- Sealed tub of a moored measuring buoy; it carries all other parts. 80 a year.
- Heights count from the float's middle plane, angles from +x; R is radius.
- Float: ring from -29 to 29, bore R107, twelve flutes from 0°, 16 wide, root R121. Six M5 bolts at R111.5, from 30°, hold its clamp ring at -33.
- Cover: joint at 68, O-ring 200 x 4, lip R95.5. At R111.5: peg 4 at 105°, and six M4 screws from 0°, in steel bushes 7 x 12.
- Guard: collar R94.4 below -72; four M4 at -91, from 0°.
- Probe pillars: M5, R47, 90/234/306°, face -97.
- Sockets: M16, hexagon 19, R68, 2/74/106/178/290°.
- Inside: board, M3, R67, 50/135/225/315°, face -70.5; battery bridge, M4, R86, 71/109/240/300°, face 12; lanyard and tie, M4, R86, 180/190°, face 58.
- 1 m of water; frost.

So many seats on one watertight body, at 80 a year, suit sintered PA12: no tool, and undercuts are free. Paint inside and out shuts the pores.

The tub has 3 mm walls. Its floor carries 10 kPa over a radius of 91, about 260 N, so it is 3.5 thick with ribs 8 high. A band of R122.5 stands on the float. Twelve columns of 13.5 fill the flutes with 1.25 to spare on each side, which centres the float even when it shrinks.

Six columns are bored 9.6, so that a long key reaches the cover screws from below. The other six take the clamp bolts' inserts. Those bolts shut the bores, so a 4 mm drain crosses each one and no water is shut in to freeze.

The seal groove is 3 deep and squeezes the 4 mm cord by a quarter. Every cover screw lies outside it. Hexagonal pockets under the floor keep the sockets from turning.

CAD program (CadQuery, mm):

```python
"""Hull."""

import math
import cadquery as cq

FLOAT_HALF = 29
FLUTES = range(0, 360, 30)
FLUTE_AT = 111.5
FLUTE_R = 8
INSERTS = {3: (4, 6), 4: (5.6, 8.1), 5: (6.4, 9.5)}
INSERT_ROOM = 1.5  # a blind hole is so much deeper, for the melt
CLEAR_M4 = 4.8
BAND_R = 122.5
JOINT = 68  # the face between hull and cover
WALL = 3
MOUTH_R, FLANGE_T, LEAD_IN = 96, 4, 0.8
HULL_BOTTOM, FLOOR_T, FLOOR_RIB = -85, 3.5, 8
FLOOR = HULL_BOTTOM + FLOOR_T
SEAL_BORE_R = 100
GROOVE_W = 5.3
GROOVE_DEPTH = 3
GROOVE_FLOOR = JOINT - GROOVE_DEPTH
COVER_SCREWS, CLAMP_BOLTS = FLUTES[::2], FLUTES[1::2]  # each in a column of its own
COLUMN_D, COLUMN_WEB, KEY_WAY = 13.5, 2.5, 9.6  # the columns centre the float, and lead the key to the cover screws
LIMITER_D = 7
LIMITER_L = 12
LIMITER_TIGHT = 0.06
LIMITER_PROUD = 0.3  # its lower end stands out by more than the print strays, so that the washer meets steel first
SCREW_SEAT = JOINT - LIMITER_L
PEG_ANGLE = 105
STEP, STEP_R = -72, 94  # the spigot that takes the guard
LUGS, LUG_R, LUG_T, LUG_W, GUARD_SCREW_Z = (0, 90, 180, 270), 93.3, 9, 14, -91
BOSS_D, BOSS_H = 9, 11  # bosses on the floor
BOSS_TOP = FLOOR + BOSS_H
BRACKETS, BRACKET_AT, BRACKET_W, BRACKET_H = (71, 109, 240, 300), 86, 12, 24  # unevenly spaced, so that the carrier fits one way
PAD_SET = 4
COLUMN_FOOT = -FLOAT_HALF - PAD_SET
DRAIN_D = 4  # across each column that a clamp bolt shuts, just above the bolt, so that frost finds no water shut in
DRAIN_Z = COLUMN_FOOT + INSERTS[5][1] + INSERT_ROOM + DRAIN_D / 2
POCKET_PLAY = 0.3
ANCHORS = (180, 190)  # lanyard and tie, on the side of the cover's whip antennas, so that their tips stay off the bench while the opened cover hangs on the lanyard
HULL_ANCHOR = JOINT - 10
ANCHOR_ROOM = 4
PORTS, PORT_AT = {"pH": 290, "oxygen": 178, "conductivity": 2, "temperature": 106, "turbidity": 74}, 68  # the probes' sockets in the hull's floor
PILLARS = (90, 234, 306)
PILLAR_AT = 47
PILLAR_BOSS_D = 13
PILLAR_BOSS = 12
PORT_HOLE = 16.4
PORT_AF = 19
PORT_COLLAR_D, PORT_COLLAR = 27, 2.5
CARRIER_Z = 12
STANDOFF_AT = 67
STANDOFFS = (50, 135, 225, 315)


def around(body, angles):
    """Copies of a body that is drawn on +x, turned about z to each angle."""
    return cq.Workplane().newObject([body.val().rotate((0, 0, 0), (0, 0, 1), a) for a in angles])


def turned(*points):
    """A body of revolution about z, from its (radius, height) outline."""
    return cq.Workplane("XZ").polyline(points).close().revolve(360, (0, 0, 0), (0, 1, 0))


def post(d, height, r, z):
    """An upright cylinder on +x, from z up, or down if the height is negative."""
    return cq.Workplane("XY", origin=(r, 0, z)).circle(d / 2).extrude(height)


def insert_hole(d, room=INSERT_ROOM):
    """The hole of an insert, from its mouth at z = 0 down. It is blind, except in the guard's lugs, where it comes out at the back, outside the tub."""
    hole, length = INSERTS[d]
    return post(hole, -(length + room), 0, 0)


def hex_pocket(across, depth):
    """The room for a hexagon, from z = 0 up."""
    return cq.Workplane("XY").polygon(6, (across + POCKET_PLAY) / math.cos(math.radians(30))).extrude(depth)


def column():
    """One of the hull's columns, on +x, with its web to the tub."""
    r, top = COLUMN_D / 2, (JOINT - FLANGE_T + GROOVE_FLOOR) / 2  # it ends in the flange, below the seal groove
    web = cq.Workplane("XY", origin=(MOUTH_R + WALL / 2, 0, COLUMN_FOOT + 2 * LEAD_IN)).box(
        FLUTE_AT - MOUTH_R - WALL, COLUMN_WEB, top - COLUMN_FOOT - 2 * LEAD_IN, centered=(False, True, False))
    return (
        turned((0, COLUMN_FOOT), (r - LEAD_IN / 2, COLUMN_FOOT), (r, COLUMN_FOOT + 2 * LEAD_IN), (r, top), (0, top))
        .translate((FLUTE_AT, 0, 0))
        .union(web)
    )


def bracket(root=MOUTH_R + WALL / 2):
    """A seat for a screw on the wall at that radius, on +x; z = 0 is its face."""
    nose = BRACKET_AT - BRACKET_W / 2
    return (
        cq.Workplane("XZ")
        .polyline([(nose, 0), (nose, -BRACKET_H / 2), (root, -BRACKET_H), (root, 0)])
        .close()
        .extrude(BRACKET_W / 2, both=True)
    )


under, channel, outer = JOINT - FLANGE_T, GROOVE_FLOOR - WALL, MOUTH_R + WALL
low, high = SEAL_BORE_R, SEAL_BORE_R + GROOVE_W

# tub, seal groove, flange and the band that stands on the float
hull = turned((0, HULL_BOTTOM), (STEP_R - 1, HULL_BOTTOM), (STEP_R, HULL_BOTTOM + 1), (STEP_R, STEP), (outer, STEP), (outer, channel - WALL), (outer + WALL, channel),
              (high + 1, channel), (high + WALL, under), (BAND_R - WALL, under), (BAND_R - WALL, FLOAT_HALF), (BAND_R, FLOAT_HALF), (BAND_R, JOINT),
              (high, JOINT), (high, GROOVE_FLOOR), (low, GROOVE_FLOOR), (low, JOINT), (MOUTH_R + LEAD_IN, JOINT), (MOUTH_R, JOINT - LEAD_IN), (MOUTH_R, STEP + 5),
              (STEP_R - WALL, STEP + 1), (STEP_R - WALL, FLOOR + 1.5), (STEP_R - WALL - 1.5, FLOOR), (0, FLOOR))
hull = hull.union(around(column(), FLUTES))

# inside: brackets for carrier, lanyard and tie, and ribs across the floor with the bosses for the main board
rib = cq.Workplane("XY", origin=(0, 0, FLOOR)).box(STEP_R - WALL / 2, WALL, FLOOR_RIB, centered=(False, True, False))
hull = (
    hull.union(around(bracket().translate((0, 0, CARRIER_Z)), BRACKETS))
    .union(around(bracket().translate((0, 0, HULL_ANCHOR)), ANCHORS))
    .union(around(rib, STANDOFFS))
    .union(post(BOSS_D, FLOOR_RIB, 0, FLOOR))
    .union(around(post(BOSS_D, BOSS_H, STANDOFF_AT, FLOOR), STANDOFFS))
)

# under the floor: bosses for the pillars, lugs for the guard's screws, and collars that key the probes' sockets
lug_h = PILLAR_BOSS + 1.5
lug = cq.Workplane("XY", origin=(LUG_R - LUG_T / 2, 0, HULL_BOTTOM - PILLAR_BOSS)).box(LUG_T, LUG_W, lug_h, centered=(True, True, False))
collar_z = HULL_BOTTOM - PORT_COLLAR
hull = (
    hull.union(around(post(PILLAR_BOSS_D, -PILLAR_BOSS, PILLAR_AT, HULL_BOTTOM), PILLARS))
    .union(around(lug, LUGS))
    .union(around(post(PORT_COLLAR_D, PORT_COLLAR, PORT_AT, collar_z), PORTS.values()))
    .cut(around(hex_pocket(PORT_AF, PORT_COLLAR).translate((PORT_AT, 0, collar_z)), PORTS.values()))
    .cut(around(post(PORT_HOLE, PORT_COLLAR + FLOOR_T, PORT_AT, collar_z), PORTS.values()))
)

# holes for the cover's screws, their limiters and the peg; all lie outside the seal
hull = (
    hull.cut(around(post(KEY_WAY, SCREW_SEAT + LIMITER_PROUD - COLUMN_FOOT, FLUTE_AT, COLUMN_FOOT), COVER_SCREWS))
    .cut(around(post(LIMITER_D - LIMITER_TIGHT, -LIMITER_L, FLUTE_AT, JOINT), COVER_SCREWS))
    .cut(around(post(CLEAR_M4, SCREW_SEAT - JOINT, FLUTE_AT, JOINT), [PEG_ANGLE]))
)

# holes for the inserts; those in the columns run through, so that powder gets out, and have a drain for water
drain = cq.Workplane("XZ", origin=(FLUTE_AT, 0, DRAIN_Z)).circle(DRAIN_D / 2).extrude(FLUTE_R, both=True)
guard_hole = insert_hole(4).rotate((0, 0, 0), (0, 1, 0), 90).translate((LUG_R, 0, GUARD_SCREW_Z))
pillar_hole = insert_hole(5).rotate((0, 0, 0), (1, 0, 0), 180).translate((PILLAR_AT, 0, HULL_BOTTOM - PILLAR_BOSS))
hull = (
    hull.cut(around(post(INSERTS[5][0], JOINT - COLUMN_FOOT, FLUTE_AT, COLUMN_FOOT), CLAMP_BOLTS))
    .cut(around(drain, CLAMP_BOLTS))
    .cut(around(guard_hole, LUGS))
    .cut(around(pillar_hole, PILLARS))
    .cut(around(insert_hole(4).translate((BRACKET_AT, 0, CARRIER_Z)), BRACKETS))
    .cut(around(insert_hole(4, ANCHOR_ROOM).translate((BRACKET_AT, 0, HULL_ANCHOR)), ANCHORS))
    .cut(around(insert_hole(3).translate((STANDOFF_AT, 0, BOSS_TOP)), STANDOFFS))
)

result = hull
```
